A flat chain housing has a 9.5 mm steel plate in its middle plane and a sheet cover on each side. Spacers hold the covers apart and carry their screws.

- Distance between the covers' inner faces: 107.9 mm, equal on both sides of the middle plate.
- Holes in the middle plate: 14.5 mm.
- Covers: 3 mm sheet, fixed by M8 × 16 screws from outside. They come off for chain inspection, so the threads are used again and again.
- Loads are light: the cover's weight and a hand leaning on it. Four of the 32 spacers in each machine also hold the 4.8 mm straps that steady a battery charger, about 100 kg with its frame; there the screws are M8 × 20, through strap and cover.
- 160 a year.

One spacer serves both covers if it passes through the middle plate and has a thread in each end. Round bar of 14.29 mm, a stock inch size, slides into the 14.5 mm hole and is welded there, so S235 is the natural choice.

It is sawn to 107.9 mm, which sets the covers' distance directly.

Each end is tapped M8, 18 mm deep. A 16 mm screw through 3 mm of sheet reaches 13 mm in, over one and a half diameters, so the thread stands repeated use and the screw never bottoms. About 3 mm of wall remains round the thread, which also gives the cover a ring to seat on.

At the charger's straps a 20 mm screw passes through 7.8 mm and reaches 12.2 mm in, still one and a half diameters. Even if all 100 kg hung on those four spacers, each would take about 250 N some 55 mm out from the middle plate. That bends it to 48 N/mm², a fifth of S235's yield.

The part in FreeCAD (millimetres):

```python
"""Tower standoff."""

import FreeCAD as App
import Part
from FreeCAD import Vector

T3 = 3.04
THREAD_PITCH = {5: 0.8, 6: 1, 8: 1.25, 10: 1.5, 12: 1.75, 16: 2, 18: 1, 20: 2.5}  # coarse, but for the fine M18 x 1
TOWER_T = 114
STANDOFF_D, STANDOFF_L = 14.287, TOWER_T - 2 * T3
Z = Vector(0, 0, 1)
SIDES = (-1, 1)


def tapped_blind(body, size, depth, places):
    """Threads of that depth, drilled three pitches deeper."""
    core, floor = size - THREAD_PITCH[size], depth + 3 * THREAD_PITCH[size]
    for point, z_dir in places:
        down = z_dir * -1
        thread = Part.makeCylinder(size / 2, depth, point, down)
        drill = Part.makeCylinder(core / 2, floor, point, down)
        tip = Part.makeCone(core / 2, 0, 0.3 * core, point + down * floor, down)
        body = body.cut(thread.fuse([drill, tip]).removeSplitter())
    return body


p = Part.makeCylinder(STANDOFF_D / 2, STANDOFF_L, Z * (-STANDOFF_L / 2))
p = tapped_blind(p, 8, 18, [(Z * (s * STANDOFF_L / 2), Z * s) for s in SIDES])

result = p.removeSplitter()
Part.show(result)
```
